- Magnetises one stator tooth of a servo motor. Four coils in series make a phase.
- Required: 225 ampere-turns at 5 A continuous.
- The tooth with its insulation is 13.5 wide and 57 long, with edges rounded to 1.2.
- Radial room: 39.25 to 53.25 mm from the shaft axis. Nearer the axis, only 2.5 mm is open between one tooth and the next. The next teeth stand 30° either side with equal coils; keep at least 1.5 mm between coils.
- Height at the tooth ends: at most 9.5 mm above the core, which is 50 long.
- Both ends must leave at the same end of the tooth.
- Phase resistance at most 0.85 Ω cold.
- Quantity: 12 a motor, 240,000 a year.

225 ampere-turns at 5 A means 45 turns. The wire is enamelled copper, 0.9 mm bare and 0.98 mm over the enamel, needle-wound straight onto the tooth, so no finished coil has to pass the slot's narrow mouth.

The slot narrows toward the shaft, so the layers shorten: 13, 12, 8, 8 and 4 turns, with the upper layers toward the outside. This keeps about 2 mm between neighbours, through which the needle reaches the next turns.

An average turn is 152 mm. Four coils then measure 4 × 45 × 0.152 m × 0.0172/0.636 = 0.74 Ω. Current density is 7.9 A/mm².

Five layers rise to 8.4 mm above the core. The first tail starts at the outer end of the first layer. The last one leaves from the top layer, at the same end of the tooth.

The model, in build123d:

```python
"""Coil. Round the tooth along +x, with x from the shaft's axis. z = 0 is the middle of the core's length, and both tails leave at +z."""

from math import sqrt
from build123d import *

CORE_L = 50
TOOTH_W = 13
YOKE_R = 53.5
FILM_T = 0.25
SADDLE_H = 3.5
WIRE_D = 0.98
WIRE_PITCH = 0.99
LAYER_TURNS = (13, 12, 8, 8, 4)
WIRE_BEND = 1.5
TAIL_H = 9.5
COIL_START = Vector(YOKE_R - FILM_T - WIRE_D / 2 - 0.05, -TOOTH_W / 2 - FILM_T - WIRE_D / 2)


def winding():
    """The wire's way as (straight, radius of the next corner, sideways step in it). The first turn of a new layer climbs at the end away from the tails, and every turn steps on by a quarter of the pitch in each corner."""
    side, end = CORE_L + 2 * SADDLE_H + WIRE_D - 2 * WIRE_BEND, -2 * COIL_START.Y - 2 * WIRE_BEND
    tail = CORE_L / 2 + TAIL_H - side / 2
    layers = [layer for layer, turns in enumerate(LAYER_TURNS) for _ in range(turns)]
    way = []
    for last, layer in zip([0, *layers], layers):
        climb, radius, step = (layer - last) * WIRE_PITCH, WIRE_BEND + layer * WIRE_PITCH, WIRE_PITCH / (4 if layer % 2 else -4)
        way += [(side + (climb if way else tail), radius - climb, step), (end, radius, step), (side, radius, step), (end, radius, step)]
    return [*way[:-2], (side + tail, 0, 0)]


start = COIL_START + Vector(0, 0, CORE_L / 2 + TAIL_H)
here, heading, toward, path = start, Vector(0, 0, -1), Vector(0, 1, 0), []
for straight, radius, step in winding():
    bend = here + heading * straight
    path.append(Edge.make_line(here, bend))
    here = bend + (heading + toward) * radius + Vector(step, 0, 0)
    if radius:
        reach = sqrt(2 * radius ** 2 + step ** 2 / 2) - radius
        first, second = bend + heading * reach, here - toward * reach
        middle = (first + second) / 2
        path += [Edge.make_tangent_arc(bend, heading, middle), Edge.make_tangent_arc(middle, second - first, here)]
    heading, toward = toward, -heading
with BuildPart() as coil:
    with BuildSketch(Plane(start, z_dir=(0, 0, -1))):
        Circle(WIRE_D / 2)
    sweep(path=Wire(path), clean=False)

result = coil.part
```
